The left antenna of a desk robot is turned by a small servo inside the head, and this part fixes that servo to the rear shell. The datum is the middle of the servo's output disc, with x to the robot's left, y to the rear and z up. The disc's axis points rearward, turned 10° to the left and rising 6°. The disc is 16 mm across and stands 3 mm out of the case; a coupler 16.8 mm wide turns on it. The case is 20 mm wide and reaches 24.5 mm from the axis toward the head's middle, with two M2 holes 16 mm apart, 22.5 mm along it. The shell has two forward-facing bosses for 2.2 mm screws, at (-4.4, 2.35, -16.2) and (-32.4, 5.65, 0.3). At stall the servo gives 0.21 N·m. We need 10,000 a year, as light as is sensible.

The shell's bosses face straight forward but the servo lies aslant, so the part is really an adapter between two directions. I mould it in ABS as a 2 mm plate square to the servo's axis, with two ears whose seats are square to the bosses. The ears are 4.2 mm long and carry the change of angle, so the shell's screws go in straight.

The plate lies on the case's face, round the disc. Its hole is 17.4 mm wide, and its outer side ends 1 mm below the disc's face, which keeps it off the turning coupler.

Two M2 screws at the far end hold the servo. As a couple 16 mm apart, they would each see 0.21 / 0.016 = 13 N at stall. I add two low ribs that stand beside the case with 0.15 mm of play at the plate, and 0.46 mm at their tapered tips. They set its angle during assembly, but carry nothing while the screws grip, so the screws take the whole load. At a friction of 0.2 that asks 13 / 0.2 = 65 N of clamp from each, which an M2 screw gives at about 0.03 N·m. The ribs only help to catch the case if it slips.

The plate's outline follows only the disc, the screws and the ears, which saves weight.

The model, in CadQuery:

```python
"""Left holder. Carries the left antenna's servo, aslant, on two bosses of the back.

The origin is in the middle of the head, with the brief's axes; the brief's datum, the middle of the disc's face, lies at (53.4, 20.65, 17.7).
"""

import math
import cadquery as cq

PLATE = 2.0  # inner mouldings
SMALL_CLEAR = 2.5
SERVO_W = 20.0
SERVO_L = 34.0
SERVO_END = 9.5
DISC_D = 16.0
DISC_H = 3.0
SERVO_HOLES = [(x, y) for y in (-22.5, 7.5) for x in (-8.0, 8.0)]
FAR_HOLES = SERVO_HOLES[:2]
HUB_AT = (57.2, 42.2, 20.0)
HUB_SPLAY = 10.0
HUB_RISE = 6.0
HUB_MID = 22.0
HOLDER_EARS, HOLDER_EAR_T = ((49.0, 23.0, 1.5), (21.0, 26.3, 18.0)), 4.2


def polar(r, degrees, z=0.0):
    return cq.Vector(r * math.cos(math.radians(degrees)), r * math.sin(math.radians(degrees)), z)


def across(x, y, z):
    """The plane at y, seen from the front: its x and y are the head's x and z, and it looks forward."""
    return cq.Workplane("XZ", origin=(x, y, z))


def antenna_plane(side):
    """The face of an antenna servo's disc in the head: z along the axis, y outward, away from the case's long end."""
    axis = polar(math.cos(math.radians(HUB_RISE)), 90 - side * HUB_SPLAY, math.sin(math.radians(HUB_RISE)))
    outward = polar(side, -side * HUB_SPLAY)
    origin = cq.Vector(side * HUB_AT[0], *HUB_AT[1:]) - axis * HUB_MID
    return cq.Plane(origin, outward.cross(axis), axis)


plane = cq.Workplane(antenna_plane(1)).workplane(offset=-DISC_H).plane


def seen(x, y):
    return plane.toWorldCoords((x, y, PLATE / 2)).toTuple()[::2]


w, far = SERVO_W / 2 + 2.2, SERVO_END - SERVO_L - 2.2
outline = [(-w + 2, 0), (-w, -4), (-w, far), (-4, far - 5), (6, far - 5), (w, far), (w, 0)]
holder = (
    across(0, 40, 0)
    .polyline([seen(x, y) for x, y in outline]).close().extrude(40)
    .pushPoints([(x, z) for x, y, z in HOLDER_EARS]).circle(5.2).extrude(40)
    .pushPoints([seen(0, 0)]).circle(DISC_D / 2 + 2.8).extrude(40)
    .pushPoints([seen(0, 0)]).circle(DISC_D / 2 + 0.7).cutBlind(40)
    .pushPoints([seen(*p) for p in FAR_HOLES]).circle(1.3).cutBlind(40)
)
holder = holder.intersect(cq.Workplane(plane).box(100, 100, PLATE, centered=(True, True, False)))

# Two low ribs clock the servo
ribs = (
    cq.Workplane(plane)
    .transformed(rotate=(180, 0, 0), offset=(0, 0, 0.3))
    .pushPoints([(x, -(far + 4 - 11) / 2) for x in (-w + 1.1, w - 1.1)])
    .rect(2, -11 - (far + 4))
    .extrude(2.3, taper=9)
)
holder = holder.union(ribs)

for x, y, z in HOLDER_EARS:
    holder = (
        holder
        .union(across(x, y, z).circle(5.4 / 2).extrude(HOLDER_EAR_T))
        .cut(across(x, y - HOLDER_EAR_T, z).circle(5.4 / 2).extrude(4))
        .cut(across(x, y, z).circle(SMALL_CLEAR / 2).extrude(5))
    )

result = holder
```
